This is the moving half of a glass tap. It has to connect a vacuum vessel to a pump, or to the air, or to neither.

It turns in a ground barrel, 18.8 mm at the mouth, tapering 1:10 over 38 mm. The barrel's inner end opens into the vessel. Two side ports of 6 mm bore face each other, 20 mm in from the mouth; one leads to the pump and the other to the air.

Fingers turn it by quarter turns, against about 0.2 N m when the grease has set. Nothing limits the room outside the mouth. It sees solvent vapour and full vacuum, and comes out for washing and drying at 121 C. Please plan for 1,500 a year.

A single side hole is enough if the plug is hollow and open toward the vessel. Turned to one port it joins the pump, turned half round it lets in air, and a quarter turn between them shuts both.

I make it in borosilicate glass, like any ground tap that meets solvents: tooled on the lathe, ground to the 1:10 taper and drilled. The cone is 36 mm long and 0.015 mm under the barrel's radius, for the grease.

The hole is 4.5 mm, 20 mm in from the mouth. In the shut position about 8 mm of ground surface lies between it and each port. The wall there is about 2.4 mm.

Outside, a 10 mm stem carries a cross bar 28 mm long and 9 mm thick. At 0.2 N m each end needs 200 / 28 = 7 N. Air pressure pushes the plug in with 278 mm2 x 0.1 = 28 N, so under vacuum it needs no clip.

The model, in FreeCAD:

```python
"""Vacuum plug."""

import math
import FreeCAD as App
import Part
from FreeCAD import Vector

X = Vector(1, 0, 0)
Y = Vector(0, 1, 0)
Z = Vector(0, 0, 1)
TAP_D, TAP_L, TAP_PORT = 18.8, 38, 20  # NS 19, taper 1:10


def corners(points):
    """(radius, z), (radius, z, r) for a rounded corner: as a chain of (end, arc's middle or None)."""
    chain = []
    for k, p in enumerate(points):
        here = Vector(p[0], 0, p[1])
        if len(p) == 3:
            a, b = [(Vector(q[0], 0, q[1]) - here).normalize() for q in (points[k - 1], points[(k + 1) % len(points)])]
            half = a.getAngle(b) / 2
            reach = p[2] / math.tan(half)
            middle = here + (a + b).normalize() * (p[2] / math.sin(half) - p[2])
            chain += [(here + a * reach, None), (here + b * reach, middle)]
        else:
            chain.append((here, None))
    return chain


def half_section(points):
    """Half a section, (radius, z), ready to revolve."""
    chain = corners(points)
    edges = []
    for (a, _), (b, mid) in zip(chain[-1:] + chain, chain):
        curve = Part.LineSegment(a, b) if mid is None else Part.Arc(a, mid, b)
        edges.append(curve.toShape())
    return Part.Face(Part.Wire(edges))


def turned(points):
    return half_section(points).revolve(Vector(0, 0, 0), Z, 360)


def taper(d, length, z, way, stock=0):
    return [(d / 2 + stock, z), ((d - length / 10) / 2 + stock, z + way * length)]


def plug(bar):
    """A hollow tap plug with a cross bar."""
    cone = taper(TAP_D, TAP_L - 2, 0, -1, -0.015)[::-1]
    outside = turned([(0, 2 - TAP_L), *cone, (TAP_D / 2, 4, 2), (5, 9, 2), (5, 17), (0, 17)])
    room = turned([(0, -TAP_L), (5.3, -TAP_L), (6.8, 3, 3), (0, 5)])
    handle = turned([(0, -bar / 2), (4.5, -bar / 2, 2.5), (4.5, bar / 2, 2.5), (0, bar / 2)])
    handle.Placement = App.Placement(Vector(0, 0, 17), App.Rotation(Y, 90))
    return outside.fuse(handle).removeSplitter().cut(room)


VACUUM_PLUG = 28
PLUG_HOLE = Part.makeCylinder(4.5 / 2, 6 + 0.5, Vector(TAP_D / 2 + 0.5, 0, -TAP_PORT), -X)

glass = plug(VACUUM_PLUG).cut(PLUG_HOLE)

result = glass
Part.show(result)
```
